The carriage joins a lift's shaft to the screw that drives it. We need 300 a year.

Origin on the shaft's axis, x toward the screw:

- Shaft: round, 10 across, without flats; it must be gripped at any angle.
- Lead nut at 52/0: barrel 10.2, flange on top, four M3 screws on a 16 circle.
- Two guide rods at 52/±22, in flanged bushes 10 across that reach 8.5 down from the carriage's top.
- Home sensor at 14/-22: a fork with a slot 5 wide, open upward and along y. With the carriage down, the fork's floor is 3 above the carriage's underside.
- Stops: a plate below and a fixed sleeve round the shaft above, 45 apart. The stroke must be 35. On one lift, a stop screw 8 across comes down at 33/0 instead.

A guard leaves x from -22 to 66 and y of ±31.5. Stalled, the drive pushes with 320 N.

Between stops 45 mm apart, a 35 mm stroke leaves exactly 10 mm for the carriage, so it is a flat plate of that thickness. Milled from 6061-T6, it gets the bores for shaft, nut and bushes in one set-up. They must be parallel, or the lift would bind.

A 20 mm wide arm runs from the shaft to a crosshead 60 x 24 mm, which holds the nut between the two bushes. The arm is weakest across the shaft's bore, where 10 mm of width remains: 320 N x 52 mm / 167 mm³ = 100 MPa at most, against the alloy's yield of some 275.

A 1.5 mm slit from the nose to the bore, drawn shut by an M4 screw, grips the plain shaft at any angle. The home flag is part of the plate: a blade 2 mm thick, with 1.5 mm either side in the sensor's slot. It stays 2 mm clear of the fork's floor.

The part in build123d (millimetres):

```python
"""Carriage."""

from math import cos, radians, sin
from build123d import *

CLEAR = {3: 3.4, 4: 4.5, 5: 5.5, 6: 6.6}
SHAFT_D = 10
LEAD_X = 52
ROD_Y = 22
NUT_PCD = 16
NUT_HOLE = 10.4
CARRIAGE_T = 10
PINCH_X = -10
CARRIAGE_NOSE, CARRIAGE_ARM_W, CROSSHEAD_L, CROSSHEAD_W = -16, 20, 24, 60
HOME_AT = (14, -22)
FLAG_Z = 5
PINCH_SLIT = 1.5
ADD, CUT = Mode.ADD, Mode.SUBTRACT
CENTRE = [(0, 0)]


def polar(r, angle):
    return (r * cos(radians(angle)), r * sin(radians(angle)))


def circle_of(r, count, start=0):
    return [polar(r, start + 360 * k / count) for k in range(count)]


def outline(corners):
    """A polygon; a third number rounds that corner."""
    with BuildSketch() as shape:
        with BuildLine():
            Polyline(*[c[:2] for c in corners], close=True)
        make_face()
        for x, y, r in (c for c in corners if len(c) == 3):
            fillet(shape.vertices().sort_by_distance((x, y, 0))[0], r)
    return shape.sketch


def rectangle(x0, x1, y0, y1, r=0):
    return outline([(x, y, r) if r else (x, y) for x, y in ((x0, y0), (x1, y0), (x1, y1), (x0, y1))])


def slab(sketch, z0, z1, mode=ADD, plane=Plane.XY):
    """Extrudes a sketch between two heights over a plane."""
    extrude(plane.offset(z0) * sketch, z1 - z0, dir=plane.z_dir, mode=mode)


def rod(d, z0, z1, at=CENTRE, mode=ADD):
    with Locations(*[(x, y, (z0 + z1) / 2) for x, y, *_ in at]):
        Cylinder(d / 2, z1 - z0, mode=mode)


def bore(d, z0, z1, at=CENTRE):
    rod(d, z0, z1, at, CUT)


def drill(d, depth, mouths, way, mode=CUT):
    """Holes, or with ADD pegs, from each mouth along a direction."""
    with Locations(*[Plane(mouth, z_dir=way).location for mouth in mouths]):
        Cylinder(d / 2, depth, align=(Align.CENTER, Align.CENTER, Align.MIN), mode=mode)


NUT_SCREWS = circle_of(NUT_PCD / 2, 4, 45)

(x, y), arm, head = HOME_AT, CARRIAGE_ARM_W / 2, CROSSHEAD_W / 2
near, far = LEAD_X - CROSSHEAD_L / 2, LEAD_X + CROSSHEAD_L / 2
with BuildPart() as carriage:
    slab(outline([(CARRIAGE_NOSE, -arm, 3), (near, -arm, 5), (near, -head, 5), (far, -head, 5),
                  (far, head, 5), (near, head, 5), (near, arm, 5), (CARRIAGE_NOSE, arm, 3)]), 0, CARRIAGE_T)
    slab(outline([(x - 7, 0), (x - 7, -arm), (x - 1, -arm, 5), (x - 1, y - 3), (x + 1, y - 3), (x + 1, -arm, 5), (x + 7, -arm), (x + 7, 0)]),
         FLAG_Z, CARRIAGE_T)  # flag of the home sensor
    bore(SHAFT_D, 0, CARRIAGE_T, [(0, 0), (LEAD_X, -ROD_Y), (LEAD_X, ROD_Y)])
    bore(NUT_HOLE, 0, CARRIAGE_T, [(LEAD_X, 0)])
    bore(3, 0, CARRIAGE_T, [(LEAD_X + dx, dy) for dx, dy in NUT_SCREWS])
    slab(rectangle(CARRIAGE_NOSE, 0, -PINCH_SLIT / 2, PINCH_SLIT / 2), 0, CARRIAGE_T, CUT)  # the pinch screw draws this slit shut
    drill(CLEAR[4], arm, [(PINCH_X, 0, CARRIAGE_T / 2)], (0, 1, 0))
    drill(4, arm, [(PINCH_X, 0, CARRIAGE_T / 2)], (0, -1, 0))

result = carriage.part
```
